- A dummy brake disc, seen through the spokes of a model car's rear wheel. It turns with the wheel but never brakes.
- It sits on a 3 mm axle with two flats 2.3 mm apart, which has to turn it.
- Along the axle 0.55 mm is left for it, between a shim and a spacer.
- A dummy caliper stands astride it and must not touch: its slot is 1 mm wide, and the slot's bottom lies 7.3 mm from the axle's centre.
- Speed up to 4,100 rpm, no load.
- It should look like a drilled racing disc and stay bright indoors.
- 600 a year.

With no braking load, appearance and clearance decide the shape. Stainless 304 sheet stays bright without a coating, and a laser cuts outline, bore and drillings in one pass without tooling.

The sheet is 0.5 mm thick, which leaves 0.05 mm of play along the axle and about 0.25 mm each side in the caliper's slot. The diameter is 14 mm, so the rim stays 0.3 mm short of the slot's bottom.

The hole is 3.2 mm across with flats 2.5 mm apart. That is 0.1 mm of play all round: the disc slips on by hand, and the flats still turn it.

Twenty-four holes of 0.8 mm stand in two staggered rings of twelve, 5.8 and 4.3 mm from the centre. They leave 0.8 mm of metal to the rim and over 1 mm between neighbouring holes.

The model, in build123d:

```python
"""Rear disc."""

from functools import cache
from math import cos, radians, sin
from build123d import *

AXLE = 3
AXLE_FLATS = 2.3
DISC = 0.5
REAR_DISC = 14
X, Y, Z = Vector(1, 0, 0), Vector(0, 1, 0), Vector(0, 0, 1)
ADD, CUT, KEEP = Mode.ADD, Mode.SUBTRACT, Mode.INTERSECT


def across(axis, at):
    """The sketch plane across an axis: its coordinates are y, z across X; x, z across Y; x, y across Z."""
    return {"X": Plane.YZ.offset(at), "Y": Plane.XZ.offset(-at), "Z": Plane.XY.offset(at)}[axis]


def disc(d, at=(0, 0)):
    with BuildSketch() as sketch:
        with Locations(tuple(at)):
            Circle(d / 2)
    return sketch.sketch


def polar(radius, angle, centre=(0, 0)):
    return centre[0] + radius * cos(radians(angle)), centre[1] + radius * sin(radians(angle))


def prism(sketch, axis, start, end, mode=ADD):
    extrude(across(axis, start) * sketch, amount=end - start, dir={"X": X, "Y": Y, "Z": Z}[axis], mode=mode)


def disc_holes(d):
    return [polar(d / 2 - inset, 30 * k + turn) for k in range(12) for inset, turn in ((1.2, 0), (2.7, 15))]


def brake_disc(d):
    with BuildPart() as rotor:
        prism(disc(d), "Z", 0, DISC)
        with BuildSketch():
            Circle(AXLE / 2 + 0.1)
            Rectangle(2 * AXLE, AXLE_FLATS + 0.2, mode=KEEP)
            with Locations(*disc_holes(d)):
                Circle(0.4)
        extrude(amount=DISC, mode=CUT)
    return rotor.part


@cache
def make_rear_disc():
    return brake_disc(REAR_DISC)


result = make_rear_disc()
```
